A globe valve for hot water, steam and light oils shuts when its steel disc is pressed down on a steel seat. We need the soft ring in the disc that makes the contact tight.

Depths are from the face of the disc's hub.

- The ring lies in a recess 10.5 mm inside, 19.5 mm outside and 2.5 mm deep. The rim around it is set back 0.35 mm.
- A 14 mm washer, riveted on the hub, covers the ring's inner part.
- The seat has a raised lip from 15.2 to 16.4 mm diameter. Outside it the steel falls away by 0.15 mm.
- Against 16 bar in the line, at least 325 N is left to press the lip into the ring, and it must then be tight.
- With an empty line and full air pressure the load is 1,250 N.
- Fluid at -5 to 160 °C.
- The ring is a wearing part. New valves take 5,000 a year.

Steam, oil and 160 °C rule out most soft materials, so the ring is PTFE. It yields to the lip at a modest force: 325 N on 30 mm² is 11 MPa.

PTFE creeps, so it must be shut in. The ring fills the recess, 10.5 mm inside and 2.5 mm thick, with the washer over its inner part and the rim round its outside. Under 1,250 N the lip sinks in until the whole land from 15.2 to 19.5 mm bears. That is 117 mm², so the pressure stays near 11 MPa.

The outside is 19.59 mm, 0.09 mm larger than the recess. From 20 °C down to -5 °C PTFE shrinks about 0.06 mm more than steel over this diameter, so a new ring still fits tightly. A chamfer, 0.3 mm wide and 0.5 mm long, on the edge that goes in first leads it into the recess.

With plain cylinders, flat faces and one chamfer, it is turned from PTFE rod.

The part in CadQuery (millimetres):

```python
"""Seat seal."""

import cadquery as cq

EDGE = 0.5
BREAK = 0.3
SEAL_BORE, SEAL_D, SEAL_T, SEAL_TIGHT = 10.5, 19.5, 2.5, 0.09

SEAL_R = (SEAL_D + SEAL_TIGHT) / 2
SEAL_OUTSIDE = [(SEAL_R - BREAK, SEAL_T), (SEAL_R, SEAL_T - EDGE), (SEAL_R, 0)]

seal = (
    cq.Workplane("XZ")
    .polyline([(SEAL_BORE / 2, SEAL_T), *SEAL_OUTSIDE, (SEAL_BORE / 2, 0)])
    .close()
    .revolve(360, (0, 0, 0), (0, 1, 0))
)

result = seal
```
